Hold a depth camera of 72 g steady behind the front window of an indoor robot that rolls over sills at walking pace. The camera is 90 by 25 mm and has two M3 threads, 45 apart and 5 deep, in its back. Their line lies level, 88.9 mm above a steel plate, and the camera's back stands upright. In the plate are two M4 nuts, 22 mm either side of the camera's middle and 24 behind its back. The picture must not tremble, and the camera must keep its aim after service. Yearly need: 3,000.

The camera is light, so stiffness decides, not strength. One angle of 2.28 mm steel, 60 mm wide, reaches from the plate to 12 mm above the camera's screws. Leg and foot together give about 30 N/mm at the camera; with the camera and a share of its own mass, some 0.1 kg, it would sway at about 90 Hz, well above the rocking of a slow robot.

The width also spreads the foot's screws to 44 mm apart, which holds the aim sideways. The foot is 34 mm long. All holes are plain clearance holes, 4.5 mm in the foot and 3.4 in the leg, since both neighbours have the threads. The camera goes against the leg's outer face, and its screws come from behind. Laser cutting and a single bend need no special tool; the part is tumbled and zinc plated.

The model, in build123d:

```python
"""Camera bracket."""

from build123d import *

HEAVY = 4.76
DECK = 3.04
SHEET = 2.28
CASTOR_HEIGHT = 70
POST_LENGTH = 149
CASTOR_PLATE_TOP = CASTOR_HEIGHT + HEAVY
DECK_Z = CASTOR_PLATE_TOP + POST_LENGTH
DECK_TOP = DECK_Z + DECK
FOOT_PLATE_Z = DECK_TOP + POST_LENGTH
CAMERA_Y = -156
CAMERA_Z = 467
CAMERA_HOLES = 45
CAMERA_FOOT = (22, -132)


def pair(x, *rest):
    return [(-x, *rest), (x, *rest)]


CLEAR = {3: 3.4, 4: 4.5, 5: 5.5, 6: 6.6}  # ISO 273 medium


def holes(*groups):
    """A sketch of round holes, from groups of (diameter, places). A tapped hole has its thread's diameter."""
    with BuildSketch() as sketch:
        for diameter, places in groups:
            with Locations(*places):
                Circle(diameter / 2)
    return sketch.sketch


def folded(middle, thickness, width, radius=None):
    """A bent strip, width wide along y, whose middle runs through the points (x, z)."""
    with BuildPart() as strip:
        with BuildSketch(Plane.XZ):
            with BuildLine():
                FilletPolyline(*middle, radius=(radius or thickness) + thickness / 2)
            trace(line_width=thickness)
        extrude(amount=width / 2, both=True)
    return strip.part


def angle_bracket(foot, height, width, foot_holes, *leg_holes):
    """An angle whose leg rises with its outer face at x = 0, and whose foot lies on z = 0 toward -x. Holes: (diameter, places) at (x, y) and (y, z)."""
    with BuildPart() as bracket:
        add(folded([(-foot, SHEET / 2), (-SHEET / 2, SHEET / 2), (-SHEET / 2, height)], SHEET, width))
        extrude(holes(foot_holes), amount=SHEET, mode=Mode.SUBTRACT)
        extrude(Plane.YZ * holes(*leg_holes), amount=-SHEET, mode=Mode.SUBTRACT)
    return bracket.part


height = CAMERA_Z - FOOT_PLATE_Z - SHEET

result = angle_bracket(34, height + 12, 60, (CLEAR[4], [(CAMERA_Y - y, x) for x, y in pair(*CAMERA_FOOT)]), (CLEAR[3], pair(CAMERA_HOLES / 2, height)))
```
